A toy tank carries a free-spinning drill on its nose. The drill is built as two shells that meet on a plane through its axis, and this is one of them. Distances run along the axis from the nose's front face.

- The nose closes round the drill in two halves. It offers a 10.3 mm bore through its 1.6 mm front wall and another in a 1.3 mm rib centred 10.3 mm behind the face. The drill must not pull out.
- The other shell takes a 2.3 x 8 mm thread-forming screw 45 mm ahead of the face, its head seated 5 mm from the seam. Round the screw it has a 5.05 mm recess, 3.5 mm deep. Two 2.4 mm peg holes lie 7.5 mm ahead of the face, 6.5 mm to either side of the axis.
- The floor lies 25 mm below the axis at the face and 19 mm below it at 62 mm ahead.
- Load: 20 N sideways at the tip, about 62 mm ahead.
- The drill should look like a spiral cutter in translucent teal. The tip needs at least 2 mm radius, for children of six and over.
- Needed: 50,000 a year.

Translucent colour and knocks on the tip point to polycarbonate, injection moulded and drawn square to the seam.

A 10 mm journal runs in the two bores, and a 14 mm flange behind the front wall traps the drill when the nose closes. The journal is hollow, 6.8 mm inside. Under 20 N at 63 mm it sees 16 MPa if the two shells act as one tube and about 44 MPa if they slide on each other. PC yields at about 60 MPa.

The cone has 1.6 mm walls. Its ridge advances 6.7 mm in half a turn and crosses the seam squarely, so this half leaves the mould and the ridge runs on into the other shell.

One screw boss stands 45 mm ahead of the face, with a 2.05 mm pilot for PC. Its tip enters the other half by 3.5 mm. Two 2.2 mm pegs locate the wide end. The tip is blunt, with a 2.2 mm radius.

CAD program (CadQuery, mm):

```python
"""Drill base. The drill's axis is Y: the nose's front face lies at y = -55.5, and the tip points to -Y. The seam is the plane x = 0, and this shell lies on its -X side."""

import math
import cadquery as cq

FINE_DRAFT = 0.5
LINE_W = 0.5
LINE_DEPTH = 0.3
PC_PILOT_D = 2.05
BOSS_D = 4.8
PEG_D = 2.2
PEG_L = 2.5
SEAT_FLOOR = 1.5  # the floor under a screw's head
DRILL_SKIN = [(0, -117.6), (2.5, -117.6, 2.2), (3.6, -112), (5.2, -106.6), (6.4, -106.2, 0.6), (8.7, -97.8), (10, -97, 1), (10, -94, 1), (7, -93.2), (12.9, -59.5), (14.7, -58.6, 1), (14.7, -55.85),
              (5, -55.7), (5, -53.6), (7, -53.5), (7, -52), (5, -51.9), (5, -44.1), (0, -44)]
DRILL_ROOM = [(0, -110.9), (1.6, -110.8), (4.2, -105), (5.5, -99), (5.4, -93), (11.3, -59.3), (11.3, -57.5), (3.4, -57.3), (3.4, -45.7), (0, -45.6)]
HEAD_CONE, HEAD_LINES = [(6.6, -105.4), (8.6, -98.2)], (-60, -25, 25, 60)  # lines along the drill's head, at these angles
FLUTE_PITCH, FLUTE_START, FLUTE_TURNS = 6.7, -66.2, 5  # two starts
FLUTE_CREST, FLUTE_RUN_OUT, FLUTE_TAPER, FLUTE_H, FLUTE_W = 13.9, 14.1, 0.19, 3, 2.5
TIP_FLUTES = [(-115.6, 3.1, 4.7), (-110.4, 4.7, 6)]  # y, crest radius at its start and end
TIP_FLUTE_PITCH, TIP_FLUTE_H, TIP_FLUTE_W = 5.2, 1.6, 1.8
DRILL_SCREW, DRILL_SEAT, DRILL_PILOT_END = (-100.5, 0), 5, 5
DRILL_PEGS = [(-63, 6.5), (-63, -6.5)]
FAR = 400


def outline(corners):
    """A sketch through corners (u, v) or (u, v, radius)."""
    sketch = cq.Sketch().polygon([c[:2] for c in [*corners, corners[0]]])
    for corner in corners:
        if len(corner) > 2:
            u, v, radius = corner
            sketch = sketch.reset().vertices(cq.selectors.NearestToPointSelector((u, v, 0))).fillet(radius)
    return sketch.reset()


def post(at, diameter, start, end, draft=FINE_DRAFT):
    """A round boss or hole of that diameter at its start."""
    length = end - start
    end_radius = diameter / 2 - length * math.tan(math.radians(draft))
    return cq.Solid.makeCone(diameter / 2, end_radius, length, cq.Vector(start, *at), cq.Vector(1, 0, 0))


def spun(corners):
    """Half a turn of an outline (radius, y) about the y axis."""
    return cq.Workplane("ZY").placeSketch(outline(corners)).revolve(180, (0, 0, 0), (0, 1, 0))


def flute(y, pitch, first, last, height, width):
    """Half a turn of the rounded ridge. It runs square across the seam, so that it leaves the mould."""
    sections = []
    for angle in range(0, 181, 15):
        way = cq.Vector(math.sin(math.radians(angle)), 0, math.cos(math.radians(angle)))
        along = (1 - way.z) / 2
        crest = way * (first + (last - first) * along) + cq.Vector(0, y + pitch * along, 0)
        points = [crest - way * (height * drop) + cq.Vector(0, width * side, 0) for side, drop in ((-1, 1), (-0.5, 0.28), (0, 0), (0.5, 0.28), (1, 1))]
        sections.append(cq.Wire.assembleEdges([cq.Edge.makeSpline(points), cq.Edge.makeLine(points[-1], points[0])]))
    return cq.Solid.makeLoft(sections)


def head_line(angle):
    """A line along the drill's head. Its wall toward the seam stands square to the cone, and the other lies along the pull."""
    (r0, y0), (r1, y1) = HEAD_CONE
    floor, half = r0 - LINE_DEPTH, math.copysign(LINE_W / 2, angle)
    c, s = math.cos(math.radians(angle)), math.sin(math.radians(angle))
    foot, *seam_side = [(u * c - v * s, u * s + v * c) for u, v in [(floor, -half), (floor, half), (r0 + 1, half)]]
    corners = [foot, *seam_side, (foot[0] + 2, foot[1])]
    section = cq.Wire.makePolygon([cq.Vector(x, y0, z) for x, z in corners], close=True)
    return cq.Solid.extrudeLinear(section, [], cq.Vector((r1 - r0) * c, y1 - y0, (r1 - r0) * s))


def drill_skin():
    starts = [FLUTE_START - k * FLUTE_PITCH for k in range(FLUTE_TURNS)]
    crest = lambda y: FLUTE_CREST + FLUTE_TAPER * (y - FLUTE_START)
    ridges = [flute(y, FLUTE_PITCH, crest(y), min(crest(y + FLUTE_PITCH), FLUTE_RUN_OUT), FLUTE_H, FLUTE_W) for y in starts]
    ridges += [flute(y, TIP_FLUTE_PITCH, first, last, TIP_FLUTE_H, TIP_FLUTE_W) for y, first, last in TIP_FLUTES]
    skin = spun(DRILL_SKIN)
    for angle in HEAD_LINES:
        skin = skin.cut(head_line(angle))
    for ridge in ridges:
        skin = skin.union(ridge)
    return skin


def make_drill_base():
    # The boss and the pegs enter the other half and locate it.
    posts = [post(DRILL_SCREW, BOSS_D, SEAT_FLOOR - DRILL_SEAT, FLUTE_CREST, -FINE_DRAFT)]
    posts += [post(at, PEG_D, -PEG_L, FLUTE_CREST, -FINE_DRAFT) for at in DRILL_PEGS]

    # A half shell: the skin less the room, in which the posts are left standing.
    air = spun(DRILL_ROOM)
    for feature in posts:
        air = air.cut(feature)
    half = drill_skin().cut(air)

    # The posts' tips, proud of the seam
    beyond = cq.Workplane("YZ").rect(2 * FAR, 2 * FAR).extrude(FAR)
    for feature in posts:
        half = half.union(cq.Workplane(obj=feature).cut(beyond))

    half = half.cut(post(DRILL_SCREW, PC_PILOT_D, SEAT_FLOOR - DRILL_SEAT, DRILL_PILOT_END))
    return half.rotate((0, 0, 0), (0, 1, 0), 180)


result = make_drill_base()
```
